Sixteen countersunk M6 screws hold a robot's elbow housing to its upper arm, and this part covers them against splashes and gives people a soft surface there. The housing's socket is 154 mm across. From its face, the screws' centres lie 9 mm back and their countersinks are 14.2 mm wide. On the other side of the face the arm continues at 154 mm for 1.5 mm, then steps up to a 159 mm rim. Nothing moves at this coupling. A fitter must be able to uncover the screws and cover them again without tools, and 800 are needed a year.

The cover has to seal on a round seat, yet come away by hand. A closed silicone ring does this by its own stretch, with no clip or glue, and can be rolled along the arm to bare the screws.

Its bore is moulded at 150.9 mm, 2 % under the 154 mm seat. That is enough to press all round and still easy to roll.

Measured from the socket's face, it reaches 16.8 mm back. The countersinks end at 16.1 mm, so they are covered with 0.7 mm to spare. On the other side a lip runs 1.4 mm over the joint line and stops just short of the rim. The 150.9 mm bore is carried through to the lip's end, so that the lip presses on the arm too. Bored to 156 mm, it would stand at least 1 mm off the 154 mm arm all round and leave the joint line open to splashes.

The wall is 4 mm as moulded, so the stretched band stands about 1.5 mm proud of the rim. Its outer edges are rounded to 0.8 mm. A simple two-part mould is enough for this shape.

The model, in CadQuery:

```python
"""Upper arm band."""

import cadquery as cq

# Upper arm
ARM_R = 77
ARM_DEEP = 18
BAND_T = 2.5
SLIDE_RING_T = 1.5  # no slide ring here: the arm itself fills this length, at the socket's diameter
BAND_STRETCH = 0.02  # a band's bore is moulded this much under its seat

bore, low, high = ARM_R * (1 - BAND_STRETCH), 1.2 - ARM_DEEP, SLIDE_RING_T - 0.1

result = (
    cq.Workplane("XY", origin=(0, 0, low))
    .circle(ARM_R + BAND_T)
    .circle(bore)
    .extrude(high - low)
    .edges("%CIRCLE")
    .edges(cq.selectors.RadiusNthSelector(-1))
    .fillet(0.8)
)
```
